The main brush roller of a robot vacuum plugs into a driven gear at its right end. Put the datum on the axis, midway through the gear's ball bearing, with z outward. The bearing, a sealed 6700 with a 10 mm bore, spans z −2 to 2 and is the gear's only support. Behind it, from z −2.5 to −4, the case has a 10.6 mm hole. An acetal pinion with 12 teeth of module 0.8, shifted by +0.3, lies 13.2 mm away and spans z 2.5 to 7.6; a stop in the case stands at z 7.4. The roller brings a tapered square of 4.6 mm, 5.5 mm long, which must enter by hand from the inside. It turns at 1,200 rpm, with 0.04 N·m in use and 0.15 N·m at peak, amid hair and dust. We need 50,000 a year.

Gear, journal and socket lie on one axis, so they are one injection moulding and need no shaft or key.

The distance asks for 2 × 13.2 / 0.8 − 12 = 21 teeth. At peak they carry 0.15 N·m / 8.4 mm = 18 N. With 4.7 mm in mesh and a form factor of about 0.27, that is roughly 18 MPa, which nylon bears; it also pairs well with the acetal pinion.

The journal is 10.04 mm across and presses into the bearing's bore against a small shoulder, which also keeps the teeth off the outer ring. A slimmer nose reaches through the case's hole with about 0.4 mm all round, a narrow way in for hair.

The square socket is 4.85 mm wide at its mouth and narrows with the mould's draft, so the roller finds its way in. It leaves 1.4 mm of wall at the nose's corners. Its 2.4 mm floor closes the gearbox to dust.

The part in CadQuery (millimetres):

```python
"""Roller gear."""

import math
import cadquery as cq

FINE_DRAFT = 0.6
SHIFT, BACKLASH = 0.3, 0.07  # the teeth are greased at assembly (PAO with PTFE, safe on ABS), the pressed journal is not
ROLLER_POSE = 45
ROLLER_GEAR = (0.8, 21)
DRIVE_SQUARE = 4.6


def polar(radius, angle):
    return radius * math.cos(math.radians(angle)), radius * math.sin(math.radians(angle))


def teeth(module, count, shift, z0):
    """Involute teeth of 20 degrees, outlined at z0. The wheel turns a gap to +x."""
    pitch, pressure = module * count / 2, math.radians(20)
    radii = (pitch - module * (1.25 - shift), pitch + module * shift, pitch + module * (1 + shift))
    involute = lambda angle: math.tan(angle) - angle
    thickness = module * (math.pi / 2 + 2 * shift * math.tan(pressure)) - BACKLASH
    half = lambda r: math.degrees(thickness / 2 / pitch + involute(pressure) - involute(math.acos(min(pitch * math.cos(pressure) / r, 1))))
    profile = cq.Workplane("XY", origin=(0, 0, z0))
    for k in range(count):
        middle = 360 * k / count + 180 / count
        rise, fall = [polar(r, middle - half(r)) for r in radii], [polar(r, middle + half(r)) for r in radii[::-1]]
        profile = profile.lineTo(*rise[0]) if k else profile.moveTo(*rise[0])
        profile = profile.threePointArc(rise[1], rise[2]).lineTo(*fall[0]).threePointArc(fall[1], fall[2])
    return profile.close()


wheel = teeth(*ROLLER_GEAR, -SHIFT, 2.2).extrude(5).rotate((0, 0, 0), (0, 0, 1), 90)

# pressed into the bearing
journal = (
    cq.Workplane("XZ")
    .polyline([(0, 2.2), (5.8, 2.2), (5.8, 2), (5.02, 2), (5.02, -2), (4.9, -2.3), (4.85, -4), (0, -4)])
    .close()
    .revolve(360, (0, 0, 0), (0, 1, 0))
)

drive = (
    cq.Workplane("XY", origin=(0, 0, -4))
    .transformed(rotate=(0, 0, ROLLER_POSE))
    .rect(DRIVE_SQUARE + 0.25, DRIVE_SQUARE + 0.25)
    .extrude(8.8, taper=FINE_DRAFT)
)

result = wheel.union(journal).cut(drive)
```
